- Job: holds a robot arm's inner cable bundle where it leaves a bore, so that the joint's twist stays on one side. The bundle runs square to the seat.
- Datum: the axis of one M4 button-head screw (head 7.6 mm across) in a flat seat.
- Three places, one part for all if possible:
  - bore axis 26 mm from the screw, bundle 30 mm across
  - bore axis 21 mm away, bundle 17 mm
  - bore axis 17 mm away, bundle 17 mm
- The bundle's centre may lie up to 3 mm off the bore axis.
- It is held by a 3.6 mm cable tie, centred 22 mm above the seat, which must not slip along.
- Load: allow 20 N along the bundle, from its weight and drag.
- Dry, closed housing; no sharp edge toward the cables.
- 1,200 a year.

The bundle's near side lies 11, 12.5 and 8.5 mm from the screw in the three places. One upright face at 10.9 mm serves them all, with the bundle at most 2.5 mm off its bore.

That makes an angle of 1.9 mm DC01 sheet, 14 mm wide: laser cut, rounded along the edges of one side, bent once and zinc plated. With 20 N at 26 mm from the screw, the foot bends at the edge of the screw's head: 20 × 22.2 / 8.3 mm³ = 53 MPa, well below the yield of this soft steel.

The leg is 28 mm high. Two notches, 4.2 mm wide and 2 mm deep, are centred 22 mm up; the tie sits in them and can't slide. The inside bend radius is one sheet thickness, and the bend starts 7.1 mm from the screw's axis, which leaves 3.3 mm beside its head. The corners of foot and leg are rounded in outline. Left square from the laser, the edges of the leg's face toward the cables, at its top, its sides and in the notches, would chafe the bundle. They are rounded to 0.5 mm while the blank is flat, and the round runs on along the outside of the bend and under the foot.

The part in OpenSCAD (millimetres):

```openscad
// Harness bracket.

$fn = 96;

THIN_SHEET = 1.9;
EDGE_ROUND = 0.5;  // on the side toward the cables
// harness brackets
CLIP_WIDTH = 14;
CLIP_REACH = 9;
CLIP_HEIGHT = 28;
TIE_AT = 22;
TIE_WIDTH = 3.6;
CLEARANCE = 4.5;  // M4

CLIP_BEND = CLIP_REACH - THIN_SHEET;
TIE_NOTCH = TIE_AT - 2 * THIN_SHEET;
BEND_RADIUS = 2 * THIN_SHEET;  // outside; inside radius: one thickness
eps = 0.01;

// Across the sheet, with the cable side on y = 0.
module section(width) {
    hull() {
        for (side = [-1, 1])
            translate([side * (width / 2 - EDGE_ROUND), EDGE_ROUND])
                circle(EDGE_ROUND);
        translate([-width / 2, EDGE_ROUND])
            square([width, THIN_SHEET - EDGE_ROUND]);
    }
}

// From the bend at x = 0 to a rounded end, with the cable side on z = 0.
module tongue(length, width, radius) {
    hull() {
        translate([-eps, 0, 0])
            rotate([90, 0, 90])
                linear_extrude(eps)
                    section(width);
        for (side = [-1, 1])
            translate([length - radius, side * (width / 2 - radius), 0])
                rotate_extrude()
                    intersection() {
                        section(2 * radius);
                        translate([0, -eps])
                            square([radius + eps, THIN_SHEET + 2 * eps]);
                    }
    }
}

// Across a cut-out whose edges are rounded on the cable side.
module slot(width) {
    right = concat(
        [[width / 2, THIN_SHEET + eps]],
        [for (i = [0:24])
            let (a = 180 + i * 90 / 24)
            [width / 2 + EDGE_ROUND * (1 + cos(a)), EDGE_ROUND * (1 + sin(a))]],
        [[width / 2 + EDGE_ROUND, -eps]]
    );
    left = [for (i = [len(right) - 1:-1:0]) [-right[i][0], right[i][1]]];
    polygon(concat(right, left));
}

module notch(length, width) {
    intersection() {
        rotate([90, 0, 0])
            linear_extrude(width + 4 * EDGE_ROUND, center = true)
                slot(length);
        rotate([90, 0, 90])
            linear_extrude(length + 4 * EDGE_ROUND, center = true)
                slot(width);
    }
}

// The foot lies on z = 0 and ends at x = 0, where the bend begins.
module foot() {
    difference() {
        mirror([1, 0, 0])
            tongue(CLIP_BEND + 6, CLIP_WIDTH, 3);
        translate([-CLIP_BEND, 0, -eps])
            cylinder(d = CLEARANCE, h = THIN_SHEET + 2 * eps);
    }
}

module leg() {
    difference() {
        tongue(CLIP_HEIGHT - BEND_RADIUS, CLIP_WIDTH, 2);
        for (y = [-CLIP_WIDTH / 2, CLIP_WIDTH / 2])
            translate([TIE_NOTCH, y, 0])
                notch(TIE_WIDTH + 0.6, 4);
    }
}

module bend() {
    translate([0, 0, BEND_RADIUS])
        rotate([90, 0, 0])
            rotate([0, 0, -90])
                rotate_extrude(angle = 90)
                    translate([BEND_RADIUS, 0])
                        rotate(90)
                            section(CLIP_WIDTH);
}

union() {
    foot();
    bend();
    // the leg rises from the bend, its x upward
    translate([BEND_RADIUS, 0, BEND_RADIUS])
        rotate([0, -90, 0])
            leg();
}
```
